Sonar arrays, their end fairings and zinc anodes are screwed to the outside of a submarine's pressure hull. Each screw needs an anchor point that leaves the hull unpierced.

- Hull: aluminium 6061 shell, outer radius 520 mm, 19 mm thick.
- Equipment seat: 19 mm off the shell, square to it.
- Screw: M8, reaching 15 mm below that seat.
- Some fairings have a round recess of 42 mm over the anchor, which must also hold whatever joins it to the hull.
- Load: 150 N sideways, acting 45 mm from the shell, when the crane snatches.
- Sea water to 200 m.
- 14 a year.

The anchor has to join a 6061 shell without a hole, so it is a slug of 6061-T6 welded on all round. It is sawn from 30 mm round bar to 19.05 mm, which is the height of the seat.

An M8 thread runs right through. That gives the screw its 15 mm with room to spare, and the tap can run out at the far end while the shell below stays whole. The 30 mm diameter leaves 11 mm of metal round the thread, and 6 mm all round inside the 42 mm recess for the weld.

Strength is no issue: 150 N × 45 mm on a section modulus of about 2,650 mm³ gives 2.5 MPa. The foot stays flat, since on a 520 mm radius the gap at its edge is only 0.2 mm, which the weld fills.

CAD program (CadQuery, mm):

```python
"""Hull boss."""

import cadquery as cq

T19 = 19.05
BOSS_D = 30
BOSS_H = T19
BOSS_HOLE_D = 8

result = (
    cq.Workplane("XY")
    .circle(BOSS_D / 2)
    .circle(BOSS_HOLE_D / 2)
    .extrude(BOSS_H)
)
```
